A small weather mast stands on the sloping roof of a drone dock's cover. It needs a level, watertight footing.

Datum: the point where the mast's axis meets the roof; x toward the roof's ridge. The roof is moulded ASA. It is 6.4 mm higher at x = 48 and 6.7 mm lower at x = -50.
- The mast has an 84 mm flange, 3.5 mm thick, with an O-ring of 56.5 mm mean diameter in its underside.
- Four M4 x 12 screws on a 68 mm circle, at 45 degrees to x, are driven on site.
- An M16 panel socket sits at x = -10. It reaches 9 mm below its panel, over a 12 mm hole in the roof.
- A neighbouring base comes within 49 mm of the axis.

Wind puts 15 N on the mast, 80 mm up. Sun, rain and frost. 4,000 a year.

What is wanted is a wedge with a flat top, and a hollow moulding gives it in one piece. ASA stands sunlight and bonds well to a roof of the same plastic, with equal expansion.

The top lies 13 mm above the roof at the axis. That leaves the socket about 5 mm clear of the roof, and even the shallowest screw boss about 10 mm deep, enough for an 8 mm brass insert. I use inserts because these screws are driven on site, perhaps more than once, and would strip bare plastic.

The top is 86 mm across, 1 mm wider than the flange all round, and flat for the O-ring. The 2.5 mm walls flare downward, which frees them from the mould and spreads the bonded rim. They follow the roof's slope with 0.05 mm for adhesive. So do the feet of the four screw bosses, and these must be bonded all round too: the screws stand outside the O-ring and their holes run right through, so rain that creeps down a thread would otherwise get into the hollow and reach the hole in the roof. Toward the other base the rim stays 1 to 2 mm clear.

A 16.3 mm hole takes the socket. The wind's 1.2 N m is light work for four screws.

The model, in CadQuery:

```python
"""Mast plinth, drawn in the dock's frame with the cover shut: the datum on the roof lies at (-236, -47, 608.9), and the plinth's flat top at z = 622."""

import math
import cadquery as cq

INSERT_HOLE = 5
COVER_X = 320
COVER_DRAFT = 0.01
CREST_AT, ROOF_Z, ROOF_SLOPE, ROOF_CROWN, CROWN_Y = -36, 624, 0.093, 12, 285
MAST_AT = (-236, -47)
PLINTH_Z = 622
PLINTH_WALL = 2.5
ROOF_HOLE_X = -246
GLUE_GAP = 0.05
MAST_FLANGE = 42
MAST_SCREW_R = 34
CONNECTOR_D = 16


def roof_z(x, y=0):
    """The height of a shut cover's roof. It rises toward the crest, and its arch grows from nothing at the hinge's side."""
    arch = ROOF_CROWN * min(1, (x + COVER_X) / (CREST_AT + COVER_X)) * (1 - (y / CROWN_Y) ** 2)
    return ROOF_Z + (x - CREST_AT) * (ROOF_SLOPE if x < CREST_AT else COVER_DRAFT) + arch


def cored(d, depth):
    """A moulded hole down from the origin, d across at half its depth, with draft."""
    taper = depth / 2 * math.tan(math.radians(0.55))
    return cq.Solid.makeCone(d / 2 - taper, d / 2 + taper, depth, pnt=cq.Vector(0, 0, -depth))


def under_roof(inset):
    sections = []
    for x in (-COVER_X - 30, CREST_AT, 160):
        edge, middle = roof_z(x, COVER_X) - inset, roof_z(x) - inset
        sections.append(
            cq.Workplane("YZ", origin=(x, 0, 0))
            .moveTo(-COVER_X, edge)
            .bezier([(0, 2 * middle - edge), (COVER_X, edge)], includeCurrent=True)
            .lineTo(COVER_X, 0)
            .lineTo(-COVER_X, 0)
            .close()
            .val()
        )
    return cq.Workplane(obj=cq.Solid.makeLoft(sections, True))


MAST_PLINTH = (MAST_AT, PLINTH_Z, MAST_FLANGE + 1)


def plinth_form(centre, top, radius, wall=0):  # each plinth is a moulding of its own, bonded to the roof
    return cq.Workplane(
        obj=cq.Solid.makeCone(
            radius + 14 - 1.07 * wall, radius - 0.68 * wall, 36 - wall, pnt=cq.Vector(*centre, top - 36)
        )
    )


inserts = cq.Workplane("XY", origin=(*MAST_AT, PLINTH_Z)).polarArray(MAST_SCREW_R, 45, 360, 4)
boss = cq.Solid.makeCone(4.7, 5, 20, pnt=cq.Vector(0, 0, -21))
insert_hole = cored(INSERT_HOLE - 0.12, 22)

hollow = plinth_form(*MAST_PLINTH, PLINTH_WALL).faces(">Z").edges().fillet(PLINTH_WALL / 2)
connector_hole = (
    cq.Workplane("XY", origin=(ROOF_HOLE_X, MAST_AT[1], PLINTH_Z))
    .circle((CONNECTOR_D + 0.3) / 2)
    .extrude(3, both=True)
)

result = (
    plinth_form(*MAST_PLINTH)
    .cut(hollow)
    .union(inserts.eachpoint(lambda loc: boss.moved(loc), useLocalCoordinates=True))
    .cut(under_roof(-GLUE_GAP))
    .cut(inserts.eachpoint(lambda loc: insert_hole.moved(loc), useLocalCoordinates=True))
    .cut(connector_hole)
)
```
